This is the fixed track of a small machine axis, 400 mm long, 12 wide and 8 high, on which two ball blocks run. M3 x 8 socket screws hold it to a flat base every 25 mm, the first 12.5 from the end, with their heads below the top.

Measured from the foot and the middle plane, one row of 2.381 mm balls runs along each side, centred 5.7 up and 6.2 out. The balls touch at 45 degrees above and below, each pressing with up to 360 N. At the same height a 0.5 mm wire, centred 4.45 out, and a plastic nose 0.6 mm wide travel with each block and must not touch. Blocks with rubber wipers are slid on from the ends by hand. The air is dusty, the surface greased, and 50,000 are needed a year.

The balls need a hard track and the screws need holes, so I use drawn 100Cr6 bar, sawn, with ends and holes machined soft. The skin is then induction hardened and the raceways ground.

Each raceway is two arcs of 1.27 mm radius, offset 0.055 both ways, which puts the contacts at 45 degrees with 0.002 mm to spare. A relief groove 0.9 wide, with its floor 4 from the middle, clears the wire by 0.2 and the nose by 0.15 a side.

Counterbores 6 wide and 4.5 deep sink the screw heads and leave 3.5 mm under them, so an M3 x 8 reaches 4.5 into the base. They also leave only 1.0 mm of wall to the relief groove. The raceways open by 0.3 over the last millimetre, and the ends are chamfered, to lead balls and seals on.

CAD program (FreeCAD, mm):

```python
"""Rail."""

import math

import FreeCAD as App
import Part
from FreeCAD import Vector

RAIL_L, RAIL_W, RAIL_H = 400, 12, 8
RAIL_CHAMFER, RAIL_END_CHAMFER = 0.4, 0.6
HOLES, HOLE_PITCH = 16, 25
HOLE_D, CBORE_D, CBORE_DEPTH = 3.5, 6, 4.5  # for M3 socket screws
CBORE_CHAMFER = 0.15
RELIEF_W, RELIEF_Y = 0.9, 4  # wire groove in the bottom of the raceway
LEAD_IN, LEAD_IN_L = 0.3, 1  # the raceways open out at the ends and lead balls and lips on
BALL_Y, BALL_Z = 6.2, 5.7  # centres of the loaded row
RACE_R, RACE_OFFSET = 1.27, 0.055  # Gothic arch with 45 degree contact
HOLE_X = [(i - (HOLES - 1) / 2) * HOLE_PITCH for i in range(HOLES)]
SIDES = (1, -1)


def polygon(points):
    """A flat face with these corners."""
    return Part.Face(Part.makePolygon(points + points[:1]))


def raceways(facing, length, ease, ease_l, stock=0):
    """Both Gothic arches along X, less any grinding stock, opening by ease over ease_l at each end.

    facing is 1 for the rail's and -1 for a ball block's.
    """
    r, end = RACE_R - stock, length / 2
    profile = polygon([Vector(-end, 0, 0), Vector(end, 0, 0), Vector(end, r + ease, 0),
                       Vector(end - ease_l, r, 0), Vector(ease_l - end, r, 0), Vector(-end, r + ease, 0)])
    flank = profile.revolve(Vector(0, 0, 0), Vector(1, 0, 0), 360)
    y = BALL_Y + facing * RACE_OFFSET
    upper = flank.translated(Vector(0, y, BALL_Z + RACE_OFFSET))
    lower = flank.translated(Vector(0, y, BALL_Z - RACE_OFFSET))
    arch = upper.common(lower)
    return arch.fuse(arch.mirror(Vector(0, 0, 0), Vector(0, 1, 0)))


def rail_section(stock=0):
    """The rail's section without its raceways; stock is what the drawn bar carries for grinding."""
    y, bottom, top = RAIL_W / 2 + stock, -stock, RAIL_H + stock
    c = RAIL_CHAMFER + 2 * stock
    r = RELIEF_W / 3
    low, high = BALL_Z - RELIEF_W / 2, BALL_Z + RELIEF_W / 2
    bend = r * (1 - math.sqrt(0.5))  # from the groove's corner to the middle of its fillet
    flanks = []  # each from the bottom up
    for side in SIDES:
        edges = Part.makePolygon([Vector(0, side * (y - c), bottom), Vector(0, side * y, bottom + c),
                                  Vector(0, side * y, low), Vector(0, side * (RELIEF_Y + r), low)]).Edges
        edges.append(Part.Arc(Vector(0, side * (RELIEF_Y + r), low),
                              Vector(0, side * (RELIEF_Y + bend), low + bend),
                              Vector(0, side * RELIEF_Y, low + r)).toShape())
        edges.append(Part.LineSegment(Vector(0, side * RELIEF_Y, low + r),
                                      Vector(0, side * RELIEF_Y, high - r)).toShape())
        edges.append(Part.Arc(Vector(0, side * RELIEF_Y, high - r),
                              Vector(0, side * (RELIEF_Y + bend), high - bend),
                              Vector(0, side * (RELIEF_Y + r), high)).toShape())
        edges += Part.makePolygon([Vector(0, side * (RELIEF_Y + r), high), Vector(0, side * y, high),
                                   Vector(0, side * y, top - c), Vector(0, side * (y - c), top)]).Edges
        flanks.append(edges)
    left, right = flanks
    over = Part.LineSegment(Vector(0, y - c, top), Vector(0, c - y, top)).toShape()
    under = Part.LineSegment(Vector(0, c - y, bottom), Vector(0, y - c, bottom)).toShape()
    return Part.Face(Part.Wire(left + [over] + right[::-1] + [under]))


tracks = raceways(1, RAIL_L, LEAD_IN, LEAD_IN_L)
rail = rail_section().translated(Vector(-RAIL_L / 2, 0, 0)).extrude(Vector(RAIL_L, 0, 0))
rail = rail.cut(tracks)

# chamfered ends lead the blocks on
x, y, c = RAIL_L / 2, RAIL_W / 2, RAIL_END_CHAMFER
plan = polygon([Vector(c - x, -y, 0), Vector(x - c, -y, 0), Vector(x, c - y, 0), Vector(x, y - c, 0),
                Vector(x - c, y, 0), Vector(c - x, y, 0), Vector(-x, y - c, 0), Vector(-x, c - y, 0)])
rail = rail.common(plan.extrude(Vector(0, 0, RAIL_H)))
c = RAIL_CHAMFER
side = polygon([Vector(-x, -RAIL_W, 0), Vector(x, -RAIL_W, 0), Vector(x, -RAIL_W, RAIL_H - c),
                Vector(x - c, -RAIL_W, RAIL_H), Vector(c - x, -RAIL_W, RAIL_H), Vector(-x, -RAIL_W, RAIL_H - c)])
rail = rail.common(side.extrude(Vector(0, 2 * RAIL_W, 0)))

sink_r = CBORE_D / 2 + CBORE_CHAMFER
holes = []
for x in HOLE_X:
    holes.append(Part.makeCylinder(HOLE_D / 2, RAIL_H, Vector(x, 0, 0)))
    holes.append(Part.makeCylinder(CBORE_D / 2, CBORE_DEPTH, Vector(x, 0, RAIL_H - CBORE_DEPTH)))
    holes.append(Part.makeCone(0, sink_r, sink_r, Vector(x, 0, RAIL_H - sink_r)))  # 90 degrees
rail = rail.cut(holes)

result = rail.removeSplitter()
Part.show(result)
```
